- Front half of a drone's camera ball. It turns on the tilt axis and holds two windows.
- Datum: the ball's centre; x along the tilt axis, y aft, z up.
- It swings from 20° up to 90° down between cheeks at x ±26, inside a radius of 31 mm.
- On +x a motor, 22 mm across and 10 long, stands on the cheek. Its face has a 6 mm spigot and three M2 threads on a 12 mm circle.
- On −x, a ball bearing 8 × 16 × 5 mm, in line with the motor.
- Round windows 1.2 mm thick: 17 mm at z +10 and 20 mm at z −11, looking forward.
- The rear half carries the cameras. It meets this part at y 13, with four 2.2 mm tapping screws at x ±17.5, z ±15.5. Its spigot, two arcs of a 50.6 mm circle at top and bottom, within x ±14, enters this part by 2 mm, and the lenses, 13.6 mm (day) and 16.6 mm (thermal) across, reach forward to y −17.3.
- The ball weighs 68 g; landings reach 6 g.
- Dust and damp; 150 a year.

The load is small, 0.068 × 6 × 9.81 = 4 N, so weight and alignment decide the shape. I sinter it in PA12 with a 1.4 mm wall. A sintered bore isn't true enough for a bearing, so its seat and the hole for the motor's spigot are milled afterwards, in line. The seat is 16.06 mm, with room for a thin film of epoxy; retaining compound cures poorly against plastic.

The outside is a 30 mm radius sphere cut flat at x ±24.5, which leaves 1.5 mm to each cheek. The motor sinks into a 23 mm pocket, so it adds no width.

The front is flat at y −19.5 and 2.8 mm thick. Each window drops into a seat 1.7 mm deep, so it lies 0.5 mm below the face and rests on a lip. Four posts inside take the rear half's screws.

CAD program (CadQuery, mm):

```python
"""Ball front."""

import math
import cadquery as cq

BALL_R = 30
BALL_FACE = 19.5
BALL_SIDE = 24.5
BALL_WALL = 1.4
BALL_SPLIT = 13
BALL_FRONT = 2.8
WINDOWS, WINDOW_T = {"day": (10, 17), "thermal": (-11, 20)}, 1.2  # height, diameter
WINDOW_SUNK, WINDOW_BEVEL, FACE_EDGE = 0.5, 1, 2  # each window lies in a bevelled ring, and the face's edge is rounded
SHELL_SCREWS = [(17.5, 15.5), (-17.5, -15.5), (17.5, -15.5), (-17.5, 15.5)]
YOKE_IN = 26
YOKE_FLOOR = 2.5
SMALL_MOTOR = (22, 10, 4)
FACE_PCD = 12
PILOT, LEAD_IN = (6, 1.2), 0.3  # the spigot on each face of a motor
BEARING = (8, 16, 5)
BEARING_SEAT = BEARING[1] + 0.06  # with room for epoxy


def trio(pcd):
    """Places of three screws on a circle, one of them straight down."""
    return [(pcd / 2 * math.sin(math.radians(a)), -pcd / 2 * math.cos(math.radians(a))) for a in (0, 120, 240)]


def ball(inset, y0, y1):
    block = cq.Workplane("XY", origin=(0, (y0 + y1) / 2, 0)).box(2 * (BALL_SIDE - inset), y1 - y0, 2 * BALL_R + 2)
    return cq.Workplane("XZ").sphere(BALL_R - inset).intersect(block)


MOTOR_FLOOR = YOKE_IN - SMALL_MOTOR[1]

motor_boss = (
    cq.Workplane("YZ", origin=(MOTOR_FLOOR - YOKE_FLOOR, 0, 0)).circle(SMALL_MOTOR[0] / 2 + 1.6).extrude(20)
)
bearing_boss = (
    cq.Workplane("YZ", origin=(BEARING[2] + 1.5 - BALL_SIDE, 0, 0)).circle(BEARING[1] / 2 + 2).extrude(-20)
)
screw_posts = cq.Workplane("XZ").pushPoints(SHELL_SCREWS).circle(2.7).extrude(BALL_R, both=True)
room = ball(BALL_WALL, BALL_FRONT - BALL_FACE, BALL_R).cut(motor_boss).cut(bearing_boss).cut(screw_posts)

shell = ball(0, -BALL_FACE, BALL_SPLIT).faces("<Y").edges().fillet(FACE_EDGE).cut(room)

for z, diameter in WINDOWS.values():
    bevel = cq.Solid.makeCone(
        diameter / 2 + WINDOW_BEVEL,
        diameter / 2 + 0.1,
        WINDOW_SUNK,
        pnt=cq.Vector(0, -BALL_FACE, z),
        dir=cq.Vector(0, 1, 0),
    )
    shell = (
        shell.copyWorkplane(cq.Workplane("XZ", origin=(0, -BALL_FACE, 0)))
        .pushPoints([(0, z)])
        .cboreHole(diameter - 3, diameter + 0.2, WINDOW_SUNK + WINDOW_T, 5)
        .cut(cq.Workplane(obj=bevel))
    )

shell = (
    shell.copyWorkplane(cq.Workplane("YZ", origin=(BALL_SIDE, 0, 0)))
    .cboreHole(PILOT[0], SMALL_MOTOR[0] + 1, BALL_SIDE - MOTOR_FLOOR, 15)
    .copyWorkplane(cq.Workplane("YZ", origin=(BALL_SIDE, 0, 0)))
    .pushPoints(trio(FACE_PCD))
    .hole(2.3, 15)
)

lead_in = cq.Solid.makeCone(
    BEARING_SEAT / 2 + LEAD_IN,
    BEARING_SEAT / 2,
    LEAD_IN,
    pnt=cq.Vector(-BALL_SIDE, 0, 0),
    dir=cq.Vector(1, 0, 0),
)
shell = (
    shell.copyWorkplane(cq.Workplane("ZY", origin=(-BALL_SIDE, 0, 0)))
    .cboreHole(BEARING[1] - 1.6, BEARING_SEAT, BEARING[2], 8)
    .cut(cq.Workplane(obj=lead_in))
)

screw_holes = cq.Workplane("XZ", origin=(0, BALL_SPLIT, 0)).pushPoints(SHELL_SCREWS).circle(0.9).extrude(6)
shell = shell.cut(screw_holes)

result = shell
```
